- Carries one side of a robot's wrist in its fork, and holds a drive shaft on the same axis.
- Datum: wrist centre, distances outward along the axis.
- Wrist body: face at 50 mm, 44 mm bore inward, four M4 threads on a 52 mm circle. Grease inside must stay there.
- Fork beam: 62 mm bore from 52 mm outward. A bearing 40 × 62 × 12 sits in it from 62 to 74 mm. This part goes in from outside, through that bore, before the bearing.
- Shaft: a gear ends at 22 mm; a 15 mm collar for a seal 15 × 26 × 5 reaches 30 mm; then two bearings 12 × 24 × 6, as far apart as possible, with a 1.5 mm preload spring. A pulley starts at 84 mm with a 15 mm boss, which stands against the outer bearing's inner ring; its 36 mm flange starts at 85 mm.
- Load: 1 kN across the axis at the fork bearing.
- Needed: 300 a year.

One turned piece keeps both bearing systems on one axis.

It runs from 24 to 84 mm, between gear and pulley. Inside, seal and first bearing sit at the inner end, the second bearing at the outer end, 42 mm apart between faces. A 21 mm bore between them forms both shoulders and leaves 1.5 mm for the spring.

Outside, a 43.97 mm barrel with an O-ring groove plugs the wrist. The flange is 60 mm, so it passes the 62 mm bore. The M4 heads stand to 59 mm, 3 short of the fork bearing. That bearing slides onto 39.98 mm against a shoulder at 62, and a circlip groove at 74 holds it.

Bending is slight: 1000 N × 18 mm on a 44/21 mm section gives 2.3 MPa. C45 is chosen for the sliding journal and the circlip groove, which would wear in aluminium. The journal is ground.

The model, in build123d:

```python
"""Cartridge."""

import math
from typing import NamedTuple
from build123d import *

LEAD = 0.5  # lead-in of seats and spigots
AXIS = (0, 0)


def polar(radius, angle, about=AXIS):
    return about[0] + radius * math.cos(math.radians(angle)), about[1] + radius * math.sin(math.radians(angle))


class Wrap(list):
    """Circles (u, v, radius) that an outline wraps anticlockwise."""


WRIST_HALF = 50
CAP_SCREWS = {3: (0.5, 5.5, 2.5, 3.4), 4: (0.7, 7, 3, 4.5), 5: (0.8, 8.5, 4, 5.5), 6: (1, 10, 5, 6.6), 8: (1.25, 13, 6, 9), 10: (1.5, 16, 8, 11), 12: (1.75, 18, 10, 13.5)}  # pitch, head, key, clearance hole
SLIP = 0.03  # a spigot is this much under its bore
WIDE_SLIP, WIDEST_BORED = 0.1, 100  # and this much in wider bores, which are finished with the end mill
EASY = 0.02
RING_DEPTH = 2
RING_GROOVE = 3.15


def pilot(bore, close=False):
    """close: it centres a gear in its mesh."""
    return bore - (SLIP if close or bore <= WIDEST_BORED else WIDE_SLIP)


class Ring(NamedTuple):
    """A circle of screws."""
    d: float
    count: int
    size: int
    first: float = 0

    def spots(self, about=AXIS):
        return [polar(self.d / 2, self.first + 360 * k / self.count, about) for k in range(self.count)]


SHAFT_SEAL = (15, 26, 5)
SMALL_BEARING = (12, 24, 6, 15.8)
FORK_BEARING = (40, 62, 12, 50)
CIRCLIP_GROOVE = (37.5, 1.85)
PULLEY_Y = 84
WRIST_BORE = 44
MITRE_BACK = 22
COLLAR_L = 2
BEARING_SHOULDER = 21
BEARING_FROM, SEAL_ROOM = MITRE_BACK + COLLAR_L, SHAFT_SEAL[2] + 1
SPRING_GAP = 1.5
CARTRIDGE_FLANGE, CARTRIDGE_BOLTS, FORK_BEARING_Y, CARTRIDGE_RING_Y = (60, 5), Ring(52, 4, 4, 45), 62, 42


def spot(axis, at, level):
    """The point whose coordinate along the axis is level, and whose other two are at."""
    point = list(at[:2])
    point.insert("XYZ".index(axis[-1]), level)
    return Vector(*point)


def wrap(corners, inset=0):
    """The circles of an outline, moved inward by inset."""
    if isinstance(corners, Wrap):
        return Wrap((u, v, r - inset) for u, v, r in corners)
    points = [(complex(c[0], c[1]), c[2] if len(c) > 2 else 0) for c in corners]
    if sum((a.conjugate() * b).imag for (a, _), (b, _) in zip(points, points[1:] + points[:1])) < 0:
        points.reverse()
    circles = Wrap()
    for (a, _), (b, r), (c, _) in zip(points[-1:] + points, points, points[1:] + points[:1]):
        come, go = (b - a) / abs(b - a), (c - b) / abs(c - b)
        side = math.copysign(1, (go / come).imag)
        r = side * max(r - side * inset, 0.5) if r else 0
        centre = b + 1j * (come + go) / (1 + (go / come).real) * (r + inset)
        circles.append((centre.real, centre.imag, r))
    return circles


def path(outline, inset=0):
    """For each circle of the outline: where the outline meets it, the middle of its arc, and where it leaves."""
    circles = [(complex(u, v), r) for u, v, r in wrap(outline, inset)]
    ways = [(b - a) / abs(b - a) * complex(math.sqrt(1 - (s := (q - r) / abs(b - a)) ** 2), -s) for (a, r), (b, q) in zip(circles, circles[1:] + circles[:1])]
    out = []
    for (c, r), come, go in zip(circles, ways[-1:] + ways, ways):
        turn = math.atan2((go / come).imag, (go / come).real)
        turn += math.copysign(2 * math.pi, r) if turn * r < 0 else 0
        out.append([(p.real, p.imag) for way in (come, come * complex(math.cos(turn / 2), math.sin(turn / 2)), go) for p in [c - 1j * r * way]])
    return out


def rim(axis, outline, level, inset=0):
    arcs, edges = [[spot(axis, p, level) for p in arc] for arc in path(outline, inset)], []
    for (a, m, b), (c, _, _) in zip(arcs, arcs[1:] + arcs[:1]):
        edges += [Edge.make_three_point_arc(a, m, b)] if (a - b).length > 1e-6 else []
        edges += [Edge.make_line(b, c)] if (b - c).length > 1e-6 else []
    return Wire(edges)


def edges_at(shape, axis, level):
    k = "XYZ".index(axis)
    return [e for e in shape.edges() if all(abs(tuple(e @ t)[k] - level) < 1e-3 for t in (0, 0.5, 1))]


def rod(axis, at, d, start, end, d_end=None, edge=0):
    """A cylinder, or a cone that ends at d_end."""
    plane = Plane(spot(axis, at, start), z_dir=spot(axis, AXIS, end - start))
    solid = Solid.make_cylinder(d / 2, abs(end - start), plane) if d_end is None else Solid.make_cone(d / 2, d_end / 2, abs(end - start), plane)
    return solid.fillet(edge, edges_at(solid, axis, end)) if edge else solid


def spun(profile, axis="Z"):
    """A profile of (radius, level) revolved about the axis."""
    face = Face(rim("Y", [(p[1], p[0], *p[2:]) for p in profile] if axis == "X" else profile, 0))
    return Solid.revolve(face, 360, Axis.X if axis == "X" else Axis.Z)


def sign(side):
    return 1 if side[0] == "+" else -1


class Holes(NamedTuple):
    """Drilled holes. thread: the depth of an ISO thread of size d; sink: diameter and floor of a counterbore."""
    side: str
    spots: list
    d: float
    top: float
    depth: float
    thread: float = 0
    sink: tuple = ()
    reamed: bool = False
    jig: bool = False

    def solids(self):
        form = hole(self.d, self.depth, self.thread, self.reamed, jig=self.jig)
        if self.sink:
            form += rod("Z", AXIS, self.sink[0], 0, -abs(self.sink[1] - self.top))
        return [facing(self.side, at, self.top) * form for at in self.spots]


def facing(side, at=AXIS, level=0, turn=0):
    """The place whose Z points to that side."""
    return Plane(spot(side, at, level), x_dir=(0, 1, 0) if side[1] == "X" else (1, 0, 0), z_dir=spot(side, AXIS, sign(side))).location * Rot(0, 0, turn)


def tap_drill(size, pitch=None):
    return round(size - (pitch or CAP_SCREWS[size][0]) + 0.01, 1)


def hole(d, depth, thread=0, reamed=False, pitch=None, jig=False):
    """A hole from z = 0 downward that ends in the drill's point: 140 degrees on the machines, 118 in a jig."""
    r = (tap_drill(d, pitch) if thread else d - 0.2 * reamed) / 2
    wide = thread or (depth - (0 if jig else 1)) * reamed
    steps = [(d / 2, 0), (d / 2, -wide), (r, -wide)] if wide else [(r, 0)]
    return spun([(0, 0), *steps, *[(r, -depth)] * (wide < depth), (0, -depth - r * math.tan(math.radians(31 if jig else 20)))])


def clear(side, spots, size, top, depth, seat=None):
    """Clearance holes, counterbored down to seat."""
    return Holes(side, spots, CAP_SCREWS[size][3], top, depth, sink=() if seat is None else (CAP_SCREWS[size][1] + 1.5, seat))


def machine(cuts):
    """Takes the features out of the part that is being built: faces and seats in turn, then all holes."""
    for cut in cuts:
        if not isinstance(cut, Holes):
            add(cut.solids(), mode=Mode.SUBTRACT)
    if holes := [solid for cut in cuts if isinstance(cut, Holes) for solid in cut.solids()]:
        add(holes, mode=Mode.SUBTRACT)


class Turned(NamedTuple):
    """A turned blank along Z from start: its outside and its bore as steps of (diameter, end).
    cones: the lead-ins (radial, axial) of its first and last end, where they are more than a chamfer; grooves: (diameter, from, to) in its outside."""
    start: float
    outside: list
    inside: list = []
    cones: tuple = ((), ())
    grooves: list = []

    def line(self, inner=False):
        """The (radius, z) corners of the outside or the bore, each outer corner chamfered."""
        steps, way, points = self.inside if inner else self.outside, -1 if inner else 1, []
        beyond = 1000 * inner
        for (before, z0), (d, z1), (after, _) in zip([(beyond, self.start)] + steps, steps, steps[1:] + [(beyond, 0)]):
            (r0, c0), (r1, c1) = [cone if cone and not other else [min(LEAD, way * (d - other) / 2)] * 2 for other, cone in zip((before, after), self.cones)]
            points += [(d / 2 - way * r0, z0), (d / 2, z0 + c0)] if c0 > 0 else [(d / 2, z0)]
            points += [(d / 2, z1 - c1), (d / 2 - way * r1, z1)] if c1 > 0 else [(d / 2, z1)]
        return [p for p, q in zip(points, [None] + points) if q is None or math.dist(p, q) > 1e-6]

    def section(self):
        return self.line() + (self.line(True)[::-1] if self.inside else [(0, self.outside[-1][1]), (0, self.start)])


def lathe(blank):
    """Revolves the blank in the part that is being built."""
    with BuildSketch(Plane.XZ) as section:
        Polygon(*blank.section(), align=None)
        for d, start, end in blank.grooves:
            Polygon((d / 2, start), (d, start), (d, end), (d / 2, end), align=None, mode=Mode.SUBTRACT)
    revolve(section.sketch, Axis.Z)


CROSS_BEARING_FROM = BEARING_FROM + SEAL_ROOM


def bearing_bores(start, end, last=SMALL_BEARING):
    return [(SMALL_BEARING[1] + EASY, start + SMALL_BEARING[2]), (BEARING_SHOULDER, end - last[2] - SPRING_GAP), (last[1] + EASY, end)]


def ring_groove(level):
    return WRIST_BORE - 2 * RING_DEPTH, level - RING_GROOVE / 2, level + RING_GROOVE / 2


CIRCLIP_Y = FORK_BEARING_Y + FORK_BEARING[2]
CARTRIDGE = Turned(BEARING_FROM, [(pilot(WRIST_BORE), WRIST_HALF), (CARTRIDGE_FLANGE[0], WRIST_HALF + CARTRIDGE_FLANGE[1]), (WRIST_BORE, FORK_BEARING_Y),
                                  (FORK_BEARING[0] - EASY, PULLEY_Y - 3), (FORK_BEARING[0] - 4, PULLEY_Y)],
                   [(SHAFT_SEAL[1], CROSS_BEARING_FROM), *bearing_bores(CROSS_BEARING_FROM, PULLEY_Y)],
                   grooves=[ring_groove(CARTRIDGE_RING_Y), (CIRCLIP_GROOVE[0], CIRCLIP_Y, CIRCLIP_Y + CIRCLIP_GROOVE[1])])
CARTRIDGE_CUTS = [clear("+Z", CARTRIDGE_BOLTS.spots(), 4, WRIST_HALF + CARTRIDGE_FLANGE[1], CARTRIDGE_FLANGE[1] + 0.5)]
blank = CARTRIDGE
cuts = CARTRIDGE_CUTS
more = ()

with BuildPart() as piece:
    lathe(blank)
    machine(cuts)
    if more:
        add(more, mode=Mode.SUBTRACT)

result = piece.part
```
